- Carries a stop button and a start button on top of a rover's mast, where someone beside it can reach them.
- Mast: aluminium tube, 20 square. Datum: the middle of its top end. A 4.5 mm hole crosses it from side to side, 22 below.
- Stop button: 16 mm thread, 30 mm head; its contacts reach 34 below its panel's top and are 20 across.
- Start button: 12 mm thread, 14 mm head, 23 deep.
- The wires come up behind the mast. The space there is free down to 90 below the datum.
- People also push the rover here, with up to 100 N forward or back.
- Rain and mud splashes; the contacts are not sealed from above or the sides.
- Yearly need: 2.

Both buttons go behind the mast, on the wires' side, at 34 and 69 from its axis. The stop button's 30 mm head clears the start button's by 13, so a hit on one doesn't press the other.

A panel 3 thick covers mast and buttons. Under it each button has a round skirt, 45 and 28 across outside, with walls of 2. The skirts reach 35 below the datum, while the stop button's contacts end at 31, so rain from above and the side can't reach them. Their open undersides let wires in and water out.

The mast enters a 20.4 socket 35 deep in a block 33 square. This length takes the 100 N push, and an M4 bolt through the mast's hole keeps the holder on.

It is printed in PETG, panel down, so that socket and skirts open upward and need no supports. Yellow plastic marks the stop button.

The model, in FreeCAD:

```python
"""Stop holder. The mast's top end lies at z = 0, under the panel; the stop and start buttons each have a cup."""

import FreeCAD as App
import Part
from FreeCAD import Vector

PLAY = 0.2  # a side, in printed sockets
TUBE = 20
CLEAR_4 = 4.5
FOOT_W = 33
STOP_Y, STOP_D, STOP_H, STOP_HOLE, STOP_PANEL, STOP_BOLT = 34, 45, 38, 16.2, 3, 22
START_Y, START_D, START_HOLE = 69, 28, 12.2


def rectangle(width, height, z):
    """A centred rectangular wire at height z."""
    x, y = width / 2, height / 2
    return Part.makePolygon([Vector(-x, -y, z), Vector(x, -y, z), Vector(x, y, z), Vector(-x, y, z), Vector(-x, -y, z)])


def socket(width, height, depth, lead=0.6):
    """A socket for a tube, from z = 0 down, with its lead-in."""
    w, h = width + 2 * PLAY, height + 2 * PLAY
    room = Part.makeLoft([rectangle(w + 2 * lead, h + 2 * lead, 0), rectangle(w, h, -lead)], True)
    shaft = Part.makeBox(w, h, depth - lead, Vector(-w / 2, -h / 2, -depth))
    return room.fuse(shaft)


cups = ((STOP_Y, STOP_D, STOP_HOLE), (START_Y, START_D, START_HOLE))
bottom = STOP_PANEL - STOP_H

foot = Part.makeBox(FOOT_W, FOOT_W, STOP_H, Vector(-FOOT_W / 2, -FOOT_W / 2, bottom))
foot = foot.makeFillet(3, [e for e in foot.Edges if e.BoundBox.ZLength > STOP_H / 2])
outsides = []
for y, d, _ in cups:
    cup = Part.makeCylinder(d / 2, STOP_H, Vector(0, y, bottom))
    cup.rotate(Vector(0, y, 0), Vector(0, 0, 1), -90)  # the seam goes inside the neighbouring body
    outsides.append(cup)
holder = foot.multiFuse(outsides).removeSplitter()

for y, d, hole in cups:
    holder = holder.cut(Part.makeCylinder(d / 2 - 2, STOP_H, Vector(0, y, -STOP_H)))
    holder = holder.cut(Part.makeCylinder(hole / 2, 2 * STOP_H, Vector(0, y, -STOP_H)))

mast = socket(TUBE, TUBE, STOP_H - STOP_PANEL)
mast = mast.rotated(Vector(0, 0, 0), Vector(1, 0, 0), 180).translated(Vector(0, 0, bottom))
holder = holder.cut(mast)
holder = holder.cut(Part.makeCylinder(CLEAR_4 / 2, 2 * FOOT_W, Vector(-FOOT_W, 0, -STOP_BOLT), Vector(1, 0, 0)))

result = holder.removeSplitter()
Part.show(result)
```
